- 1,600 a year, eight in each folding chair, forming the seat.
- Reference: the 6 mm seat hinge rod. The 6 mm front rod crosses 230 mm ahead, on the same centreline. Both rods curve up towards the chair's sides, the hinge rod at a radius of 454 mm and the front rod at 268 mm.
- Behind the hinge, the slat's rear end must stop flat against a back stick, 25 mm wide and 38 mm deep. That stick's face crosses the slat's centreline 50.4 mm behind the hinge, 18.5° off square; the slat's upper edge reaches further back.
- Free width: 29.5 mm between links at the hinge, 28 mm a stick at the front rod, narrowing to 25.2 mm at the upper edge of the slats' front ends.
- Load: about 270 N on each of the six middle slats in an overload; the back stick then presses on the rear end with up to 2,000 N.
- Folding turns the slat on the hinge rod, while the front rod shifts several millimetres to and fro along it.
- Used bare, by people in swimwear, and left in the rain.

Strength is not the issue. The heel's 2,000 N, at worst 36 mm off the hinge hole, gives 2,000 × 36 / 5,940 = 12 MPa. I cut it from the same 25 × 38 mm acacia strip as the back stick it meets, which saves a second section and gives the heel a landing of its own width.

The rear end is the working feature: one flat saw cut, 18.5° off square, 50.4 mm behind the hinge hole. It lies flat on the back stick and stops the seat from opening further.

The two holes differ. At the hinge 9 mm is enough for turning. At the front the hole is 11.5 mm, because the 6 mm rod must ride to and fro there while the chair folds; the 5.5 mm of play is for that. It sits 20 mm from the square front end.

Long edges are rounded to 2 mm for bare legs. So are the four edges of the square front end: bare legs hang just there, and the saw leaves those edges sharp. The slat is sawn, drilled, rounded at the front end and oiled, end grain included.

CAD program (OpenSCAD, mm):

```openscad
// Seat slat.

$fn = 96;

DEPTH = 38;
THICK = 25;
EASE = 2;                   // radius of the long edges and of the front end's edges
END = 20;                   // hole to a square end
SEAT_SPAN = 230;
LINK_SPAN = 105;
HOLE = 9;                   // hinge hole: a slack fit, in which the slat can sit askew on its curved rod
SLAT_HOLE = 11.5;           // a seat slat's front hole, in which the rod rides to and fro in folding
BACK_ANGLE = 17.5;          // this and the next two: back stick, slat and link, each to one common line in side view
SEAT_ANGLE = 54;
LINK_ANGLE = 22;
SLANT = 90 - BACK_ANGLE - SEAT_ANGLE;       // so that the rear end lies flat on the back stick
SEAT_SLAT_TAIL = (LINK_SPAN * sin(BACK_ANGLE + LINK_ANGLE) - DEPTH / 2) / cos(SLANT);
span = SEAT_SPAN;
tail = SEAT_SLAT_TAIL;
hinge_hole = HOLE;
far_hole = SLAT_HOLE;
slant = SLANT;

lean = DEPTH / 2 * tan(slant);
eps = 0.1;

// ball with vertices at its poles, so that the hull reaches full size
module ball(r) {
    rotate_extrude()
        intersection() {
            circle(r);
            translate([0, -r]) square([r, 2 * r]);
        }
}

// bar with the long edges and the front end's four rounded, overlong at the rear
module bar() {
    hull()
        for (x = [-tail - lean, span + END - EASE],
             y = [-1, 1] * (THICK / 2 - EASE),
             z = [-1, 1] * (DEPTH / 2 - EASE))
            translate([x, y, z]) ball(EASE);
}

module cross_hole(x, d) {
    translate([x, 0, 0])
        rotate([90, 0, 0])
            cylinder(d = d, h = THICK + 2 * eps, center = true);
}

difference() {
    bar();

    // slanted rear end
    translate([-tail, 0, 0])
        rotate([0, -slant, 0])
            translate([-DEPTH, -THICK / 2 - eps, -DEPTH])
                cube([DEPTH, THICK + 2 * eps, 2 * DEPTH]);

    cross_hole(0, hinge_hole);
    cross_hole(span, far_hole);
}
```
